Under a drone's battery tray is a hatch to the electronics, and rain or dust must not creep in round it. Please design the seal.

The hatch is an opening of 92 x 76 mm with 5 mm corners in a flat metal plate; its middle is the datum. The tray has a flat nylon floor, 186 x 84, centred over it. Four round feet, 11 across, at (±58, ±26) hold that floor exactly 2 mm above the plate. The seal must stay with the plate when the tray comes off, and four M2.5 screws at the feet are all that hold the tray down. Temperatures run from -10 to 50 °C. 150 a year.

The feet fix the gap at 2 mm, so the seal should be soft and thicker than that. I take self-adhesive closed-cell foam, 3 mm thick: it is squeezed by a third, and the light pressure doesn't bow the nylon floor between its four screws. The adhesive keeps it on the plate.

It is a plain frame, cut by laser from sheet. The inside follows the hatch, 92 x 76 with 5 mm corners, so nothing narrows the opening. The frame is 4 mm wide all round. That brings the outside to 100 x 84, which is as wide as the tray's floor, and keeps it 2.5 mm clear of the feet at the ends. The outer corners are 9, so the width stays the same round the bends.

The part in FreeCAD (millimetres):

```python
"""Hatch gasket."""

import FreeCAD as App
import Part
from FreeCAD import Vector

HATCH, GASKET_W, GASKET_T = (92, 76), 4, 3  # the boards come out here; the tray shuts it, and squeezes the foam by a third
WINDOW_RADIUS = 5


def slab(w, l, z0, z1, corner=0, at=(0, 0)):
    """A block of w by l from z0 to z1, with upright corners rounded."""
    block = Part.makeBox(w, l, z1 - z0, Vector(at[0] - w / 2, at[1] - l / 2, z0))
    if corner:
        upright = [e for e in block.Edges if e.BoundBox.ZLength > (z1 - z0) / 2]
        block = block.makeFillet(corner, upright)
    return block


gasket = slab(HATCH[0] + 2 * GASKET_W, HATCH[1] + 2 * GASKET_W, 0, GASKET_T, WINDOW_RADIUS + GASKET_W)
gasket = gasket.cut(slab(*HATCH, 0, GASKET_T, WINDOW_RADIUS))

result = gasket
Part.show(result)
```
